Upper link of a sideways-travelling palletizing arm, joining two reducers; 12 a year. Depths run from the shoulder reducer's output face toward the pedestal, whose wall is at 87 mm and whose seat for the reducer is at 85. The pedestal is 374 wide, and its round top is centred 15 above the shoulder. The forearm's face is at 84.

- Shoulder output: 224 across, spigot 60 x 4. Three groups: five M10 (radius 100, 14° apart), two M12 (radius 75, ±11°). One 12 mm dowel, radius 75. Flange 295 across. Peak 9.2 kN m.
- Elbow output: 1,055 away, depth 31, 152 across, spigot 40 x 4. Three groups: three M12 (radius 64, 25° apart), one at radius 41. Dowel, radius 53. Case 202 across. Peak 3.9 kN m.
- Both outputs, angles from the link's line toward the rear: groups centred at 90°, 210° and 330°; dowel at 234° (shoulder) and 222.5° (elbow).
- Stops, angles from the link's line toward the rear. Shoulder: 70 kN at radius 206 and 242, depths 58 and 110, faces 45 inside spokes at 117° and 81°. Elbow: 36 kN at 157 and 192, depth 100, faces 40 inside 129° and 170°.
- Cable bracket: four M6, 45/75 behind, 525/585 up.

A light link with thick hubs and stop lugs suits a hollow sand casting in A356-T6, made round one core that is held through both reducer mouths. The tube is 234 mm deep and 128 mm wide with 12 mm walls. The shoulder's peak gives about 22 MPa there (9.2 kN m on some 420 cm³), and a full blow on the forward buffer about 40 (70 kN at 242 mm, or 16.9 kN m), against a yield of some 165.

The screws need more. In each hub their bosses stand on a floor 36 mm thick that tapers into the wall, so the tilting load of starts and stops isn't bent into a 12 mm plate. Counterbores from outside take the heads and hardened washers. A spigot seat centres each joint, and friction under the screws carries the torque.

The mouths are bored to 304 and 208 mm, which clears flange and case. The inner face stays 5 mm off the pedestal's wall, some 2 mm off the forward buffer, which is 50 across and leans 1.2° toward it, and 2 mm off the forearm.

A horn with a finger meets the shoulder's buffers, and a dog meets the elbow's pads. Both are cast on, and the wall behind them is thickened. Two inner ribs stiffen the long tube.

CAD program (CadQuery, mm):

```python
"""Upper arm. The shoulder turns about x; z runs to the elbow and y to the rear. The brief's depths start at x = -195 and run toward +x."""

import math
import cadquery as cq

CLEAR = {3: 3.4, 4: 4.5, 5: 5.5, 6: 6.6, 8: 9, 10: 11, 12: 13.5, 16: 17.5}
COUNTERBORE = {4: 8, 5: 10, 6: 11, 8: 15, 10: 18, 12: 20}
SMALL_WASHERS = {10: (10.5, 18, 1.6), 12: (13, 20, 2)}  # ISO 7092
LEAD_IN = 0.5
DRAFT, STOCK, CORE_R = 1.2, 3, 3  # of the sand castings, which come from the foundry heat-treated to T6
TAPER = math.tan(math.radians(DRAFT))
UP = (0, 0, 1)
LEFT = (-1, 0, 0)
RIGHT = (1, 0, 0)
SHOULDER_LIMITS = (-20, 105)
ELBOW_LIMITS = (35, 145)  # between the links
SEAT_X = -110
STAY_SCREWS = ((45, 75), (525, 585))
STAY_THREAD = 6


class Cycloid:
    """A two-stage cycloidal reducer with three crankshafts and its own angular contact bearings; z runs from the flange's seat to the output."""

    def __init__(self, output, output_z, spigot, outer, inner, dowel):
        self.output = output
        self.output_z = output_z
        self.spigot = spigot
        self.outer = outer  # screws of one group on the output: size, radius, angles
        self.inner = inner
        self.dowel = dowel


SHOULDER_GEAR = Cycloid(224, 85, 60, (10, 100, (-28, -14, 0, 14, 28)), (12, 75, (-11, 11)), (12, 75, (24,)))
ELBOW_GEAR = Cycloid(152, 84, 40, (12, 64, (-25, 0, 25)), (12, 41, (0,)), (12, 53, (12.5,)))
SPIGOT_H = 4
GROUP_ANGLES = (30, 150, 270)
OUTPUT_DOWEL = 32  # the spigot centres the arm, one relieved dowel clocks it, and the screws' friction carries the torque
UPPER_LENGTH, SHOULDER_R, ELBOW_R, WAIST_BLEND = 1055, 172, 117, 260
ARM_OUT, ARM_IN, ARM_WALL, ARM_EDGE, ARM_INNER_EDGE, ARM_PARTING = -241, -113, 12, 42, 12, -129
ARM_RIBS, RIB_T, RIB_H = (380, 720), 12, 18
SHOULDER_MOUTH, ELBOW_MOUTH, BOSS_MARGIN = 304, 208, 5
HUB_FLOOR, FLOOR_MARGIN, FLOOR_RUN_OUT, FLOOR_FILLET = 36, 15, 96, 4  # each hub's bosses stand on a thick floor, which reaches past the reducer's output and then tapers into the wall
SHOULDER_SINK, ELBOW_SINK = 18, 24


class Stop:
    """A pad or buffer whose seat lies on a spoke of the joint; a cast dog of the upper arm meets it flat, just outside the controller's range."""

    def __init__(self, angle, reach, x, way, length, met):
        self.angle = angle  # of the spoke, from z toward y
        self.reach = reach  # from the joint to the pad's middle
        self.x = x
        self.way = way  # the pad stands toward larger (1) or smaller (-1) angles
        self.length = length
        self.met = met  # the joint's angle when they meet


STOP_MARGIN, DOG_R = 2, 5
ARM_BUFFER = (50, 45)
REAR_STOP, FORWARD_STOP = Stop(139, 206, -137, -1, ARM_BUFFER[1], SHOULDER_LIMITS[0] - STOP_MARGIN), Stop(-26, 242, -85, 1, ARM_BUFFER[1], SHOULDER_LIMITS[1] + STOP_MARGIN)
HORN_R, HORN_TIP, HORN_ROOT, HORN_SLOPE, HORN_SPAN, HORN_WALL_R = 282, 276, 148, 24, (40, 115), 25  # the hub's wall is thicker over this span, and rounded at its ends
FINGER_X, FINGER_FACE, FINGER_BACK = -62, (218, 267), (260, 271)
FOREARM_LENGTH = 1090
SHAFT_Y = 40
ELBOW_SEAT_X = -80
SKEW = math.degrees(math.atan2(SHAFT_Y, FOREARM_LENGTH))  # of the line to the wrist axis
STOP_PAD, STOP_PAD_X = (30, 40, 40), -95
STRETCH_STOP = Stop(-20, 157, STOP_PAD_X, 1, STOP_PAD[2], ELBOW_LIMITS[1] + STOP_MARGIN + SKEW)
FOLD_STOP = Stop(135, 192, STOP_PAD_X, -1, STOP_PAD[2], ELBOW_LIMITS[0] - STOP_MARGIN + SKEW)
DOG_X, DOG_WALL, DOG_MARGIN = -82, 22, 15


def at(point, z):
    """A place whose z points the given way, to the left or right."""
    return cq.Location(cq.Plane(origin=point, xDir=UP, normal=z))


def spun(degrees):
    return cq.Location((0, 0, 0), (0, 0, 1), degrees)


def both(pitch):
    return -pitch / 2, pitch / 2


def polar(r, degrees):
    return r * math.cos(math.radians(degrees)), r * math.sin(math.radians(degrees))


def turned(*profile):
    """A cutter with this profile of (radius, z)."""
    return cq.Workplane("XZ").polyline(profile).close().revolve(360, (0, 0, 0), (0, 1, 0)).solids().val()


def seat(d, depth):
    """Cutter of a milled round seat with a lead-in; its mouth lies at z = 0."""
    return turned((0, 0), (d / 2 + LEAD_IN, 0), (d / 2, -LEAD_IN), (d / 2, -depth), (0, -depth))


def counterbore(size, depth, sink):
    """Cutter of a screw hole whose head takes a small washer; the mouth gets a lead-in."""
    d, head = CLEAR[size], SMALL_WASHERS[size][1] + 1
    return turned((0, 0), (head / 2 + LEAD_IN, 0), (head / 2, -LEAD_IN), (head / 2, -sink), (d / 2, -sink), (d / 2, -depth), (0, -depth))


def output_screws(rows, z):
    """One row of all three groups, in the reducer's frame."""
    _, radius, angles = rows
    return [spun(group + a + 180) * cq.Location((radius, 0, z)) for group in GROUP_ANGLES for a in angles]


def on_spoke(angle, *spots):
    """y, z of spots that are given across and along a spoke."""
    c, s = polar(1, angle)
    return [(u * c + v * s, v * c - u * s) for u, v in spots]


def dog_face(s, *reaches, short=0):
    """Spots of the face that meets this stop, seen from the upper arm."""
    return on_spoke(s.angle + s.met, *((s.way * (s.length + short), v) for v in reaches))


def cast_lug(corners, root, face, tip):
    """It narrows along x from root to tip, and has these corners at x = face."""
    return (
        cq.Workplane("YZ", origin=(root, 0, 0))
        .polyline(corners).close()
        .offset2D(abs(face - root) * TAPER - DOG_R, "intersection")
        .offset2D(DOG_R, "arc")
        .extrude(tip - root, taper=DRAFT)
    )


ARM_ENDS = (  # reducer, x of its seat, z of its axis, the mouth that takes it, depth of the screw heads
    (SHOULDER_GEAR, SEAT_X, 0, SHOULDER_MOUTH, SHOULDER_SINK),
    (ELBOW_GEAR, ELBOW_SEAT_X, UPPER_LENGTH, ELBOW_MOUTH, ELBOW_SINK))
HORN = [*on_spoke(HORN_SPAN[0], (0, HORN_ROOT)), *dog_face(FORWARD_STOP, HORN_TIP - DOG_R), *dog_face(REAR_STOP, HORN_TIP, HORN_ROOT)]
FINGER = [*dog_face(FORWARD_STOP, *FINGER_FACE), *dog_face(REAR_STOP, *reversed(FINGER_BACK), short=2)]
DOG = [(y, UPPER_LENGTH + z) for s in (STRETCH_STOP, FOLD_STOP) for y, z in dog_face(s, *(s.reach + s.way * v for v in both(STOP_PAD[1] + DOG_R)))]


def arm_section(x, inset):
    """The arm's outline at x, drawn in by the inset."""
    shoulder, elbow, blend = SHOULDER_R - inset, ELBOW_R - inset, WAIST_BLEND + inset
    y = elbow + blend  # y, z: the centre of the waist's blend
    z = math.sqrt((shoulder + blend) ** 2 - y ** 2)
    lean = math.atan2(z, y)
    touch_y, touch_z = shoulder * math.cos(lean), shoulder * math.sin(lean)
    mid_y, mid_z = y - blend * math.cos(lean / 2), z - blend * math.sin(lean / 2)
    return (
        cq.Workplane("YZ", origin=(x, 0, 0))
        .moveTo(elbow, z)
        .lineTo(elbow, UPPER_LENGTH)
        .threePointArc((0, UPPER_LENGTH + elbow), (-elbow, UPPER_LENGTH))
        .lineTo(-elbow, z)
        .threePointArc((-mid_y, mid_z), (-touch_y, touch_z))
        .threePointArc((0, -shoulder), (touch_y, touch_z))
        .threePointArc((mid_y, mid_z), (elbow, z))
        .close()
        .val()
    )


def upper_arm_body(wall=0):
    """The outside, or with a wall the room inside it."""
    outer, inner = (
        cq.Solid.makeLoft([arm_section(ARM_PARTING, wall), arm_section(x, wall + abs(x - ARM_PARTING) * TAPER)], True)
        for x in (ARM_OUT + wall, ARM_IN - wall))
    return (
        cq.Workplane(obj=outer).union(cq.Workplane(obj=inner))
        .faces("<X").edges().fillet(ARM_EDGE - wall)
        .faces(">X").edges().fillet(max(ARM_INNER_EDGE - wall, CORE_R))
    )


def upper_arm_outside():
    """As cast, with the horn and its finger for the shoulder's stops, and the dog for the elbow's."""
    rise = ARM_PARTING - ARM_OUT - ARM_EDGE
    slope = cq.Solid.makeCone(HORN_R, HORN_R - rise / math.tan(math.radians(HORN_SLOPE)), rise).moved(at((ARM_PARTING, 0, 0), LEFT))
    return (
        cast_lug(HORN, ARM_PARTING, ARM_PARTING, ARM_PARTING - rise)
        .intersect(cq.Workplane(obj=slope))
        .union(cast_lug(HORN, ARM_PARTING, ARM_PARTING, ARM_IN))
        .union(cast_lug(FINGER, ARM_PARTING, FORWARD_STOP.x, FINGER_X))
        .union(cast_lug(DOG, ARM_PARTING, STOP_PAD_X, DOG_X))
        .union(upper_arm_body())
    )


def screw_bosses(g):
    """The bosses of the three screw groups, joined round the spigot, in the reducer's frame; the first group lies on x."""
    size, radius, angles = g.outer
    first, last = angles[0], angles[-1]
    half = COUNTERBORE[size] / 2 + BOSS_MARGIN
    low, high = radius - half, radius + half
    end_r, end_angle = math.hypot(radius, half), math.degrees(math.atan2(half, radius))
    middle = g.spigot / 2 + 2 * BOSS_MARGIN
    length = ARM_IN - ARM_OUT
    foot = (0, 0, g.output_z - STOCK)
    web = (
        cq.Workplane("XY", origin=foot)
        .polyline([(0, 0), polar(radius, first - BOSS_MARGIN), (radius, 0), polar(radius, last + BOSS_MARGIN)]).close()
        .extrude(length)
    )
    group = (
        cq.Workplane("XY", origin=foot)
        .moveTo(*polar(low, first))
        .threePointArc((low, 0), polar(low, last))
        .threePointArc(polar(end_r, last + end_angle), polar(high, last))
        .threePointArc((high, 0), polar(high, first))
        .threePointArc(polar(end_r, first - end_angle), polar(low, first))
        .close()
        .extrude(length)
        .union(web)
    )
    boss = cq.Workplane("XY", origin=foot).circle(middle).extrude(length)
    for angle in GROUP_ANGLES:
        boss = boss.union(group.rotate((0, 0, 0), (0, 0, 1), angle - GROUP_ANGLES[0]))
    return (
        boss.edges("|Z")
        .filter(lambda e: math.hypot(e.Center().x, e.Center().y) < middle + 1)
        .fillet(BOSS_MARGIN)
    )


def upper_arm_core():
    """The room inside, with its ribs, the hubs' floors, the bosses of the screw groups, and both mouths as cast."""
    core = upper_arm_body(ARM_WALL)
    low, high = ARM_OUT + ARM_WALL, ARM_OUT + HUB_FLOOR
    for g, _, z, _, _ in ARM_ENDS:
        rim = g.output / 2 + FLOOR_MARGIN
        floor = cq.Solid.makeCone(rim + FLOOR_RUN_OUT, rim, high - low).moved(at((low, 0, z), RIGHT))
        core = (
            core.cut(cq.Workplane(obj=floor))
            .faces("%CONE")
            .filter(lambda f: f.Center().x < high and abs(f.Center().z - z) < g.output)
            .edges()  # where the floor runs out into the wall
            .filter(lambda e: e.geomType() != "LINE" and low + 0.1 < e.Center().x < high - 0.1)
            .fillet(FLOOR_FILLET)
        )

    middle = ((ARM_IN + ARM_OUT) / 2, 0, 0)
    window = (
        cq.Workplane("XY", origin=middle)
        .box(ARM_IN - ARM_OUT - 2 * (ARM_WALL + RIB_H), 2 * (ELBOW_R - ARM_WALL - RIB_H), RIB_T)
        .edges("|Z").fillet(ARM_EDGE - ARM_WALL)
    )
    rib = cq.Workplane("XY", origin=middle).box(ARM_IN - ARM_OUT, 2 * ELBOW_R, RIB_T).cut(window)
    for z in ARM_RIBS:
        core = core.cut(rib.translate((0, 0, z)))

    # under the dog
    core = core.cut(cq.Workplane("YZ", origin=(ARM_IN, 0, 0)).polyline(DOG).close().offset2D(DOG_MARGIN).extrude(-DOG_WALL))

    # under the horn
    inside = SHOULDER_MOUTH / 2 - STOCK
    (near_a, far_a), (near_b, far_b) = (on_spoke(angle, (0, inside), (0, HORN_R)) for angle in HORN_SPAN)
    backing = (
        cq.Workplane("YZ", origin=(ARM_IN, 0, 0))
        .moveTo(*near_a).lineTo(*far_a).lineTo(*far_b).lineTo(*near_b)
        .threePointArc(on_spoke(sum(HORN_SPAN) / 2, (0, inside))[0], near_a)
        .close()
        .extrude(ARM_OUT - ARM_IN)
        .edges("|X")
        .filter(lambda e: math.hypot(e.Center().y, e.Center().z) < SHOULDER_R)
        .fillet(HORN_WALL_R)
    )
    core = core.cut(backing)

    for g, x, z, mouth, _ in ARM_ENDS:
        boss = screw_bosses(g).val().moved(at((x, 0, z), LEFT) * spun(GROUP_ANGLES[0] + 180))
        opening = cq.Solid.makeCylinder(mouth / 2 - STOCK, 2 * ARM_WALL).moved(at((ARM_IN, 0, z), LEFT))
        core = core.cut(cq.Workplane(obj=boss)).union(cq.Workplane(obj=opening))

    floors = core.faces("|X").filter(lambda f: abs(f.Center().x - high) < 1).vals()
    feet = [e for f in floors for foot in f.innerWires() for e in foot.Edges()]
    return core.newObject(feet).fillet(FLOOR_FILLET)


arm = upper_arm_outside().cut(upper_arm_core())

for g, x, z, mouth, sink in ARM_ENDS:
    place = at((x, 0, z), LEFT)
    output_x = x - g.output_z
    arm = arm.cut(cq.Workplane(obj=seat(mouth, ARM_IN - output_x).moved(at((ARM_IN, 0, z), RIGHT))))
    arm = arm.cut(cq.Workplane(obj=seat(g.spigot, SPIGOT_H + 1).moved(at((output_x, 0, z), RIGHT))))
    for rows in (g.outer, g.inner):
        cutter = counterbore(rows[0], output_x - ARM_OUT, sink)
        holes = [cutter.moved(place * p) for p in output_screws(rows, x - ARM_OUT)]
        arm = arm.cut(cq.Workplane(obj=cq.Compound.makeCompound(holes)))
    dowel = cq.Solid.makeCylinder(g.dowel[0] / 2, OUTPUT_DOWEL / 2 + 2)
    arm = arm.cut(cq.Workplane(obj=dowel.moved(place * output_screws(g.dowel, g.output_z)[0])))

stay_threads = (
    cq.Workplane("YZ", origin=(ARM_IN, 0, 0))
    .pushPoints([(y, z) for y in STAY_SCREWS[0] for z in STAY_SCREWS[1]])
    .circle(STAY_THREAD / 2)
    .extrude(-ARM_WALL)
)
arm = arm.cut(stay_threads)

result = arm
```
